Two of these, one per side, hold a cart's wheel axle behind its frame. Datum: the axle's centre, 80 mm above the floor.

The axle runs in a fixed tube of 20 mm outside diameter that goes through both brackets and on to the wheels. The frame's rear upright is a 20 mm tube, centred 35 mm ahead of the datum. It is straight from the datum's height upward; below that it curves away forward. It has a butt-welded seam 85 mm above the datum, which this part should back up.

A wheel can push up with 640 N, its middle 38 mm outboard of the bracket. The through tube carries the resulting bending across to the other side. Users' shins and feet come near the rear edge. The same part must fit left and right. Make 6,000 a year.

With the through tube taking the bending, the bracket mainly has to pass the wheel's 640 N into the upright, so a flat 2.5 mm S235 plate will do. Being flat, it also fits either side.

The upright's rear face is 25 mm ahead of the axle. I centre the hole in a 50 mm width, so one long edge lies against the upright and is welded to it. The plate is 240 mm long: 27 mm below the axle's centre and 213 mm above. It therefore runs 128 mm past the seam and bridges it. The part below the axle stands clear of the curving tube and is there to close the metal round the hole.

The hole is 20.4 mm, a sliding fit for the tube before it is welded in. It leaves 14.8 mm of plate in front and behind and 16.8 mm below. The two rear corners are rounded to 10 mm for the sake of shins. One stroke of a compound die pierces and blanks it. That leaves the rear edge square, with a burr along one face, which could cut a shin. So a bench chamfering machine breaks it by 0.5 mm on both faces, round the two corners and on along both ends, before the plate is welded in. The edge for the weld stays square. With both faces alike, the plate still fits either side.

The model, in CadQuery:

```python
"""Wheel bracket. The origin is the axle hole; x runs up the upright, and the edge at +y is welded to it."""

import cadquery as cq

TUBE_D = 20
PLATE_T = 2.5
BRACKET_W, BRACKET_H, BRACKET_R = 50, 240, 10
BRACKET_DROP = 27  # from the wheel axle to the lower end
BRACKET_HOLE_D = TUBE_D + 0.4
EDGE_BREAK = 0.5  # takes the burr and the sharpness off every outer edge but the welded one

bracket = (
    cq.Workplane("XY")
    .center(BRACKET_H / 2 - BRACKET_DROP, 0)
    .rect(BRACKET_H, BRACKET_W)
    .extrude(PLATE_T)
    .edges("|Z and <Y")
    .fillet(BRACKET_R)
    .faces("|Z")
    .edges("not >Y")
    .chamfer(EDGE_BREAK)
    .cut(cq.Workplane("XY").circle(BRACKET_HOLE_D / 2).extrude(PLATE_T))
)

result = bracket
```
